A vertical ball screw in a dispensing robot's head hangs from this part by two angular contact bearings, 6 x 17 x 6 mm each, and can pull or push with 245 N. With the origin on the screw's axis at the part's underside, the upright plate that carries it has its face at y = -34.5, a groove 15.04 mm wide and 1.5 deep in line with the screw, and bolt holes at x = ±12.5, z = 7; a retaining plate over the bearings has M3 holes at y = ±13. Below, the rising slide meets a buffer on an M4 stud at x = -7, y = -15.5, and a home sensor stands against the right side at x = 18, with M3 holes at y = -16.5 and 2.5, z = 8. One goes into each of 400 robots a year.

This block fixes the screw to the plate in every direction, so it is milled from 6061-T6 and the bearing seat is bored. A tongue 15 mm wide stands in the plate's groove and lines the screw up with whatever else stands there. It is 1.3 mm high, so the block seats on the plate's face and not on the groove's floor.

The block is 14 mm high. The 17 mm bore is 11.7 mm deep, so the 12 mm pair stands 0.3 mm proud and the retaining plate clamps bearings, not block. Below it a 14 mm hole leaves a shoulder under the outer ring and passes the screw.

At 245 N the 34.5 mm overhang makes 8.5 N m. The two M4 bolts sit 7 mm from the edge it tips about, so each takes about 600 N, well below its preload. Buffer and sensor sit on the same block, which ties home and end stop to the screw's fixed end.

The part in build123d (millimetres):

```python
"""Z bearing block."""

from build123d import *

UP = (0, 0, 1)
DOWN = (0, 0, -1)
RIGHT = (1, 0, 0)
BACK = (0, -1, 0)
SIDES = (-1, 1)
CUT = Mode.SUBTRACT
PITCH = {2: 0.4, 3: 0.5, 4: 0.7, 6: 1}
LEAD_IN = 0.5
GAP = 0.2
SHEET = 1.5
GUIDE_15 = (15, 10, 16, 32, 40, 25)
SEAT_DEPTH = 1.5
NIP = 0.3
SHOULDER = 2 + NIP
SENSOR_PITCH = 19
FLAG_Y = -13
HEAD_Y = 60
ANGLE_W = 98
Z_AXIS_Y = 204
Z_BEARING, Z_FIXED_T, Z_BLOCK_HALF, Z_RETAINER_Y, Z_BOLT_X = (6, 9.5, 17, 6), 14, 18, 13, 12.5
Z_BUFFER_AT = (-7, -15.5)
Z_SENSOR_Y = -7
BACK_T = 10
BACK_REAR = HEAD_Y + SHEET + ANGLE_W - Z_AXIS_Y
BACK_FACE = BACK_REAR + BACK_T
Z_SEAT = BACK_FACE - SEAT_DEPTH
SLIDE_AT = -53
SLIDE_L = 96


def place(point, normal=UP, x_dir=None):
    """A place whose z points along the normal."""
    return Location(Plane(point, x_dir=x_dir, z_dir=normal))


Z_SENSOR_Z = SLIDE_AT + SLIDE_L / 2 - FLAG_Y


def block(x, y, z, mode=Mode.ADD):
    """A box between two values on each axis."""
    with Locations((sum(x) / 2, sum(y) / 2, sum(z) / 2)):
        Box(abs(x[1] - x[0]), abs(y[1] - y[0]), abs(z[1] - z[0]), mode=mode)


def about(size, middle=0):
    return middle - size / 2, middle + size / 2


def disc(d, z0, z1, spots=((0, 0),), mode=Mode.ADD):
    """A cylinder along z at each spot."""
    with Locations(*[(x, y, (z0 + z1) / 2) for x, y in spots]):
        Cylinder(d / 2, abs(z1 - z0), mode=mode)


def drilled(d, depth, face, points):
    """Holes into the face that looks this way."""
    with Locations(*[place(p, face) for p in points]):
        Cylinder(d / 2, depth, align=(Align.CENTER, Align.CENTER, Align.MAX), mode=CUT)


def tapped(size, depth, face, points):
    """Tapped holes; the core is drilled two pitches deeper."""
    drilled(size, depth, face, points)
    drilled(size - PITCH[size], depth + 2 * PITCH[size], face, points)


def countersunk(d, hole, face, points):
    with Locations(*[place(p, face) for p in points]):
        Cone(hole / 2, d / 2, (d - hole) / 2, align=(Align.CENTER, Align.CENTER, Align.MAX), mode=CUT)


def seat(d, depth, face, points):
    """Reamed or bored holes, H7, with a lead-in."""
    drilled(d, depth, face, points)
    countersunk(d + 2 * LEAD_IN, d, face, points)


def tongue(thickness):
    """The foot of a piece that stands in the backplate's groove."""
    block(about(GUIDE_15[0]), (Z_SEAT + GAP, BACK_FACE), (0, thickness))
    tapped(4, 12, BACK, [(s * Z_BOLT_X, BACK_FACE, thickness / 2) for s in SIDES])


with BuildPart() as support:
    block(about(2 * Z_BLOCK_HALF), (BACK_FACE, Z_BLOCK_HALF), (0, Z_FIXED_T))
    tongue(Z_FIXED_T)
    seat(Z_BEARING[2], Z_FIXED_T - SHOULDER, UP, [(0, 0, Z_FIXED_T)])
    disc(14, 0, SHOULDER, mode=CUT)
    tapped(3, 6.5, UP, [(0, s * Z_RETAINER_Y, Z_FIXED_T) for s in SIDES])
    tapped(4, 8, DOWN, [(*Z_BUFFER_AT, 0)])
    tapped(3, 6, RIGHT, [(Z_BLOCK_HALF, Z_SENSOR_Y + s * SENSOR_PITCH / 2, Z_SENSOR_Z) for s in SIDES])

result = support.part
```
